Each strut of a fast motion platform is a carbon fibre tube, 13 mm outside and 11 mm inside, and its lower end needs a metal termination. With the tube's end as datum, a clamp's face stands 3.5 mm below it and has a 4.8 mm bore, 3.7 mm deep, that grips a round pin. The joint carries 65 N in push and pull at up to 30 Hz and is never undone. The whole strut with its joints should stay under 60 g, in a dry room; 360 terminations are needed a year.

Carbon fibre corrodes aluminium where they touch, and steel is heavy for something shaken at 30 Hz. Titanium grade 2 avoids both: the piece weighs about 5.6 g, against nearly 10 g in steel. Every surface is round about one axis, so it is turned from bar.

A plug 10.8 mm in diameter and 15 mm long goes into the tube with a 0.1 mm glue gap. Its 509 mm² carries 65 N at 0.13 MPa, so the length serves alignment more than strength. An 8 mm bore, 11 mm deep, takes out weight and leaves a 1.4 mm wall.

A 12 mm collar fills the 3.5 mm between tube and clamp and stops both. The pin is 4.76 mm in diameter and 3.5 mm long, so it ends 0.2 mm short of the bore's floor.

CAD program (build123d, mm):

```python
"""Lower fitting."""

from build123d import *

POINT = 0.3  # height of a 118 degree drill point, in diameters
LEAD_IN = 0.3
STRUT_FORK_L = 12.5
COLLAR_D = 12
TUBE_BORE = 11
TUBE_START = 16
PLUG_L, PLUG_PLAY, PLUG_BORE, PLUG_BORE_L, STUB_D, STUB_L = 15, 0.2, 8, 11, 4.76, 3.5


def fitting_profile(face):
    """Half section of a tube's end fitting, from its face round to the floor of its hollow; z = 0 is the tube's end."""
    collar, plug, bore = COLLAR_D / 2, (TUBE_BORE - PLUG_PLAY) / 2, PLUG_BORE / 2
    return [(collar - 0.5, face), (collar, face + 0.5), (collar, 0), (plug, 0), (plug, PLUG_L - 0.5), (plug - 0.5, PLUG_L), (bore, PLUG_L), (bore, PLUG_L - PLUG_BORE_L), (0, PLUG_L - PLUG_BORE_L - POINT * PLUG_BORE)]


face, tip, pin = STRUT_FORK_L - TUBE_START, STRUT_FORK_L - STUB_L - TUBE_START, STUB_D / 2
with BuildPart() as fitting:
    with BuildSketch(Plane.XZ):
        Polygon((0, tip), (pin - LEAD_IN, tip), (pin, tip + LEAD_IN), (pin, face), *fitting_profile(face), align=None)
    revolve(axis=Axis.Z)

result = fitting.part
```
